Where two links of a robot arm join, ten countersunk M4 screws sit round a neck 90 mm in diameter and 8.6 mm wide, between shoulders of 92 mm. Something has to cover these screws, keep dirt and disinfectant off them, and leave no hard edge for a hand. A technician must be able to move it aside without tools to reach the screws, slide it back afterwards and use it again. It carries no load, and 9,000 are needed a year.

A plain rubber band does all of this without a fastener. I mould it in NBR as a closed ring, so there is no joint that could open when it is pulled over the 92 mm shoulder.

Its free bore is 88.8 mm, 1.4% less than the neck, which is enough to make it grip without being hard to move. It is 8.6 mm wide and fills the neck from shoulder to shoulder, so all ten screw heads are covered and the band can't wander.

The section is 1.7 mm thick in a recess 1 mm deep. Once stretched it therefore stands about 0.7 mm proud of the links, as a soft edge that a finger can catch and roll back. A plain rectangular section keeps the compression mould simple.

The part in FreeCAD (millimetres):

```python
"""Large flat ring. Rubber band stretched over the screws of a seam, drawn with the bore that it has before it is stretched."""

import FreeCAD as App
import Part
from FreeCAD import Vector

RING_SEAT, RING_PROUD, RING_STRETCH = 1, 0.1, 0.62

r, ring = 46, 8.6
neck = r - RING_SEAT

base = Vector(0, 0, -ring)
outer = Part.makeCylinder(r + RING_PROUD, ring, base)
inner = Part.makeCylinder(neck - RING_STRETCH, ring, base)

result = outer.cut(inner)
Part.show(result)
```
